The shallowest drawer of a lacquered chest needs a rear wall, 200 a year.

It closes the box between two sides, 58 high, with inner faces 318.5 apart. Each side has an upright groove in its inner face, 4 deep and 4.7 wide, starting 4.4 from its rear end and open at the top. The drawer's outside should end flush with the sides. The bottom, 4 thick, has its upper face 8 above the sides' lower edges. It is slid in from the rear once the box is glued, and has 2.9 mm holes for 25 mm tapered pegs at the middle and 120 either side, 4.5 from its rear edge.

The case is a close fit all round, so air trapped behind a closing drawer needs a way out. Contents weigh up to 2 kg and need 40 mm of clear height.

The bottom has to pass underneath, so this wall stands on it instead of being grooved for it. It is 48 mm high and ends 2 mm below the sides, which lets the air out over its top and still gives more than the 40 mm asked.

It is cedar, 9 mm thick, with the grain along its length. A rebate 4.5 deep in the outer face at each end leaves a tongue 4.5 thick and 3.8 long. The tongue fits the side's groove and brings the outer face flush with the sides' ends.

Three pilots, 2.3 mm across and 22 deep, run up from the lower edge on the middle of the thickness, with 3.3 mm of wood on each side. They are drilled through the bottom's holes after gluing up. The upper edges are eased by 1 mm.

CAD program (OpenSCAD, mm):

```openscad
// First drawer back.

$fn = 96;

WIDTH = 365;
EASE = 1;
FIT = 0.2;  // room for glue
PLINTH_OUT = 2.5;
CASE_W = WIDTH - 2 * PLINTH_OUT;
BOARD = 12;
INSIDE_W = CASE_W - 2 * BOARD;
DRAWER_H = [58, 78, 98, 136];
FRONT_T = 18;
LIP = 9;
SIDE_PLAY = 0.75;  // in bare wood
FLOOR_Z = 4;  // the bottom is raised in grooves in the sides, so that the drawer runs on their edges alone
WALL = 8;
FLOOR_T = 4;
REAR_T = FRONT_T - LIP;
TONGUE = 4.5;  // front and back lock into grooves in the sides
HOUSING = 4;
VENT = 2;  // a lower back lets the air out
DRAWER_W = INSIDE_W - 2 * SIDE_PLAY;
BOX_W = DRAWER_W - 2 * WALL;
TONGUE_W = BOX_W + 2 * (HOUSING - FIT);
FLOOR_TOP = FLOOR_Z + FLOOR_T;
PEG_L = 25;
PEG_PILOT = 2.3;
HOLE_SPARE = 1;
PEG_ROW = [-120, 0, 120];
EPS = 0.01;

// A drawer's side or back, with both top edges eased.
module wall_section(height, thickness) {
    polygon([
        [0, -thickness],
        [height - EASE, -thickness],
        [height, EASE - thickness],
        [height, -EASE],
        [height - EASE, 0],
        [0, 0]
    ]);
}

// Outer face up on z = 0; it stands on the drawer's bottom.
module drawer_back(height) {
    difference() {
        rotate([90, 0, 90])
            linear_extrude(TONGUE_W, center = true)
                wall_section(height - FLOOR_TOP - VENT, REAR_T);

        // rebates leave the tongues
        for (side = [-1, 1])
            translate([side * (BOX_W + HOUSING) / 2 - HOUSING / 2, -height, TONGUE - REAR_T])
                cube([HOUSING, 2 * height, REAR_T - TONGUE + EPS]);

        for (x = PEG_ROW)
            translate([x, -EPS, -REAR_T / 2])
                rotate([-90, 0, 0])
                    cylinder(d = PEG_PILOT, h = PEG_L - FLOOR_T + HOLE_SPARE + EPS);
    }
}

drawer_back(DRAWER_H[0]);
```
